This plate is the mounting wall inside the front of an exoskeleton's backpack. A separate frame behind it takes the legs' torque. Places are across from the middle / up from the hip axis, in mm.

- Carries two battery packs of 740 g, each 86 wide and 134 tall with edges rounded by 4, side by side and centred 218 up, flat on its rear face.
- Battery cradle: M4 at ±45 / 136 and 300. Computer, 130 g: M4 at ±50 / 345. Both are screwed on from behind, with no access from the front.
- Screws that pass through: M6 at ±15 / 93 and 117; M4 at ±91.8 / 109 and 270, at ±75 / 143 and 368, and at ±75 / 292. The two at 368 also hold the shoulder straps of the exoskeleton, which weighs 25 kg; the frame's highest screws are those at 292.
- Room: 240 wide, from 1 to 413 up, less the shell's front edges, rounded by 25 at the sides and 29 above and below.
- Jolts at every step; dry inside.
- Every gram is carried by the wearer.
- 60 a year.

Batteries and computer weigh under 2 kg and the frame takes the torque, so a flat sheet will do: 3 mm of 5052-H32, laser cut and tumbled. At 60 a year that needs no tool.

The shoulder straps pull on the sheet 76 mm above the frame's highest screws. Even if all 25 kg hung there and pulled square to the sheet, 250 N × 76 mm on a section of 185 × 3² / 6 = 278 mm³ gives about 70 N/mm², and 5052-H32 yields above 130. The straps run mostly upward, so the true stress is well below that.

The outermost screws lie 91.8 from the middle. A width of 194 leaves 3 mm of metal outside their 4.5 mm holes. The height runs from 85 to 380, past the lowest and highest screws.

Nobody can hold a nut in front, so the six places for cradle and computer are 5.4 mm holes for self-clinching M4 nuts. The other holes are plain clearance.

In front of each battery I cut a window of 64 x 124. The pack still overlaps the plate by 5 mm above and below and at least 10 mm at the sides. Less its rounded edges, its flat face bears on 1 mm above and below and at least 6 mm at the sides, so it is the sides that carry it. The two windows save 2 × 64 × 124 × 3 mm³ of aluminium, about 130 g. Their corners have a 10 mm radius, and a 24 mm bar stays between them.

The part in FreeCAD (millimetres):

```python
"""Back plate."""

import FreeCAD as App
import Part
from FreeCAD import Vector

CLEAR = {2: 2.4, 3: 3.4, 4: 4.5, 5: 5.5, 6: 6.6, 8: 9}
CLINCH_HOLE = {4: 5.4, 5: 6.4}
BEAM_Z = 105
BEAM_SCREWS = [(y, BEAM_Z + z) for y in (-15, 15) for z in (-12, 12)]
BACK_T, BACK_HALF, BACK_Z, BACK_WINDOW = 3, 97, (85, 380), (12, 76, 124, 10)
POSTS = [(y, z) for z in (143, 368) for y in (-75, 75)]
VEST_SCREWS = [(-75, 292), (75, 292)]
BATTERY = (40, 86, 134)
BATTERY_Z = 218
BATTERY_PLAY = 0.4
FRAME_IN = BATTERY[1] + 2 * BATTERY_PLAY
FRAME_W = 10
FRAME_SCREWS = [(k * (FRAME_IN + FRAME_W / 2), z) for k in (-1, 1) for z in (109, 270)]
CRADLE_SCREWS = [(y, BATTERY_Z + z) for y in (-45, 45) for z in (-82, 82)]
COMPUTER_Z, COMPUTER_SCREWS = 345, 100


def holes(points, d, low, high):
    return [Part.makeCylinder(d / 2, high - low, Vector(x, y, low)) for x, y in points]


def bar(start, end, wide, corner, middle):
    """A block of the plate's thickness from x = start to end, wide about y = middle, with rounded corners."""
    block = Part.makeBox(end - start, wide, BACK_T, Vector(start, middle - wide / 2, 0))
    return block.makeFillet(corner, [e for e in block.Edges if e.BoundBox.ZLength > BACK_T / 2])


COMPUTER_HOLES = [(k * COMPUTER_SCREWS / 2, COMPUTER_Z) for k in (-1, 1)]

plate = bar(-BACK_HALF, BACK_HALF, BACK_Z[1] - BACK_Z[0], 8, sum(BACK_Z) / 2)

start, end, wide, corner = BACK_WINDOW
cuts = [bar(start, end, wide, corner, BATTERY_Z), bar(-end, -start, wide, corner, BATTERY_Z)]
cuts += holes(POSTS + FRAME_SCREWS + VEST_SCREWS, CLEAR[4], 0, BACK_T)
cuts += holes(BEAM_SCREWS, CLEAR[6], 0, BACK_T)
cuts += holes(CRADLE_SCREWS + COMPUTER_HOLES, CLINCH_HOLE[4], 0, BACK_T)

result = plate.cut(cuts)
Part.show(result)
```
